A vacuum oven's glass door needs an outer shell that leaves a 212 mm square view and carries the door's other parts. From the view's centre on the outer face (x toward the lock, y up, depth inward) these are four sprung glass guides on M4 studs at (±152, ±152), pushing outward with up to 65 N each; a 260 mm window frame on 4.2 mm tapping screws at (±123, ±75) and (±75, ±123); an M16 lock bush with 14.5 mm flats at (174, 0), pulling 139 N; a handle on M4 screws at x = 199.5, y = ±60 and ±180; and 12 mm wide hinge leaves against a side face at x = -213.5, on M4 screws 27 mm deep at y = -121, -105, 179 and 195. Inside that face stands a bar, 12 mm wide and 18 mm deep, which the leaves' screws pass through; an M4 screw holds it at top and bottom, at x = -206 and 27 mm deep. A liner closes the door's back, on six 3.5 mm tapping screws 28 mm deep: at y = ±120 in the lock's side, and at x = ±190 in top and bottom. The cabinet's front lies 42 mm deep, air must rise through the door to keep its outside under 70 °C, and 300 are built a year.

Every part of the door hangs on this shell, so it is one piece: 1.5 mm DC01 steel, 427 mm square, with four flanges folded back. The flanges stiffen the face round its large opening and give the hinges a side to bear on. The leaves lie 21 to 33 mm deep; flanges of 36 mm cover them and stay 6 mm off the cabinet.

The window is cut 216 mm square, 2 mm a side larger than the view, so the frame hides its painted edge. Four slots of 76.5 x 6.4 mm in the top flange and four in the bottom one, about 19 cm² each, let air rise behind the window.

The lock's hole has two flats, which keep the bush from turning with the lever. Holes for studs, frame, handle and hinges are cut in the same laser run, so their places don't depend on drilling. Powder coat protects the steel.

The model, in build123d:

```python
"""Door pan."""

from build123d import *

DEPTH = 381  # the cabinet's, rear to front; DOOR_Y and HINGE_Y count from its rear
TAP_PILOT = 3.2
SMALL_CLEAR = 3.9
M4_CLEAR = 4.5
SLIP_PLAY = 0.15
CLINCH_HOLE = 4
VENT_L, VENT_W = 76.5, 6.4
DOOR, DOOR_T, DOOR_DEEP = 427, 1.5, 36
DOOR_Y = DEPTH + 6 + DOOR_DEEP  # outer face
WINDOW = 216
WINDOW_R = 16
BEZEL_SCREW = 123
BEZEL_SCREWS = [p for a in (-BEZEL_SCREW, BEZEL_SCREW) for b in (-75, 75) for p in ((a, b), (b, a))]
DOOR_VENTS, DOOR_VENT_WEB = 4, 12  # cooling slots, top and bottom
LINER_SCREW_IN, LINER_SCREWS = 8, [(0, -120), (0, 120), (90, -190), (90, 190), (270, -190), (270, 190)]  # from the door's back; side and place along it
ROD_AT = 152
RODS = [(a * ROD_AT, b * ROD_AT) for a in (-1, 1) for b in (-1, 1)]
HINGE_Y = DEPTH + 15
HINGE_LEVELS = (-150, 150)
LEAF_SCREWS = (28, 44)
STILE = (12, 18)  # a bar that carries the hinges' pull to the door's top and bottom
HINGE_BUSH_FLANGE = 1
LOCK_X = 174
LOCK_FLATS = 14.5
LOCK_THREAD = 16
HANDLE_X = 209
HANDLE_SCREW_IN, HANDLE_SCREWS = 9.5, (-180, -60, 60, 180)


def placed(origin, way, across, spin=0):
    """The place whose z points along way and whose x along across, then spun about z."""
    return Location(Plane(origin, x_dir=across, z_dir=way)) * Rot(0, 0, spin)


def sideways(side, x, y, z):
    return placed((x, y, z), (side, 0, 0), (0, 1, 0))


def outline(*corners):
    """A face through corners (u, v) or (u, v, radius)."""
    points = [c[:2] for c in corners]
    if sum(a[0] * b[1] - b[0] * a[1] for a, b in zip(points, points[1:] + points[:1])) < 0:
        points.reverse()
    with BuildSketch() as face:
        Polygon(*points, align=None)
        for u, v, radius in (c for c in corners if len(c) == 3):
            fillet(face.vertices().sort_by_distance((u, v, 0))[0], radius)
    return face.sketch


def span(u0, u1, v0, v1):
    """A rectangle by its edges."""
    return outline((u0, v0), (u1, v0), (u1, v1), (u0, v1))


def folded(points, t, radius=None):
    """The section of a sheet with square folds: one face follows the points, and the metal lies to their left."""
    radius = radius or t
    ways = [(Vector(b) - Vector(a)).normalized() for a, b in zip(points, points[1:])]
    lefts = [Vector(-w.Y, w.X) * t for w in ways]
    near, far = [], []
    for k, p in enumerate(points):
        q = sum(lefts[max(k - 1, 0):k + 1], Vector(p))
        if k in (0, len(ways)):
            near.append(p)
            far.append((q.X, q.Y))
        else:
            outside = ways[k - 1].cross(ways[k]).Z > 0
            near.append((*p, radius + t if outside else radius))
            far.append((q.X, q.Y, radius if outside else radius + t))
    return outline(*near, *reversed(far))


def flatted_hole(d, flats):
    """For a threaded bush with two flats."""
    with BuildSketch() as hole:
        Circle(d / 2 + SLIP_PLAY)
        Rectangle(flats + 2 * SLIP_PLAY, 2 * d, mode=Mode.INTERSECT)
    return hole.sketch


def pan(width, height, deep, t):
    """A sheet with its outer face on z = 0 and four flanges folded to +z; the corners are relieved."""
    with BuildPart() as tray:
        for plane, across, along in ((Plane.XZ, width / 2, height / 2), (Plane.YZ, height / 2, width / 2)):
            extrude(plane * folded([(-across, deep), (-across, 0), (across, 0), (across, deep)], t), along - 2 * t, both=True)
            for s in (-1, 1):
                extrude(plane * span(s * across, s * (across - t), 2 * t + 0.5, deep), along - t - 0.2, both=True)
    return tray.part


LINER_SEATS = [Rot(0, 0, side) * sideways(1, DOOR / 2, u, 0) for side, u in LINER_SCREWS]
LEAF_LEVELS = [level + HINGE_BUSH_FLANGE + z for level in HINGE_LEVELS for z in LEAF_SCREWS]
STILE_X = (STILE[0] - DOOR) / 2 + DOOR_T

with BuildPart() as door:
    add(pan(DOOR, DOOR, DOOR_DEEP, DOOR_T))
    with BuildSketch():
        with Locations((LOCK_X, 0)):
            add(flatted_hole(LOCK_THREAD, LOCK_FLATS))
        RectangleRounded(WINDOW, WINDOW, WINDOW_R)
        with Locations(*RODS):
            Circle(CLINCH_HOLE / 2)
        with Locations(*BEZEL_SCREWS):
            Circle(TAP_PILOT / 2)
        with Locations(*[(HANDLE_X - HANDLE_SCREW_IN, z) for z in HANDLE_SCREWS]):
            Circle(M4_CLEAR / 2)
    extrude(amount=DOOR_T, mode=Mode.SUBTRACT)
    with BuildSketch(Plane.XZ):
        with Locations((0, DOOR_DEEP / 2)), GridLocations(VENT_L + DOOR_VENT_WEB, 0, DOOR_VENTS, 1):
            SlotOverall(VENT_L, VENT_W)
        with Locations((STILE_X, DOOR_Y - HINGE_Y)):
            Circle(M4_CLEAR / 2)
    extrude(amount=DOOR, both=True, mode=Mode.SUBTRACT)
    with BuildSketch(Plane.YZ):
        with Locations(*[(z, DOOR_Y - HINGE_Y) for z in LEAF_LEVELS]):
            Circle(M4_CLEAR / 2)
    extrude(amount=-DOOR, mode=Mode.SUBTRACT)
    with Locations((0, 0, DOOR_DEEP - LINER_SCREW_IN)), Locations(*LINER_SEATS):
        Hole(SMALL_CLEAR / 2, DOOR_T)

result = door.part
```
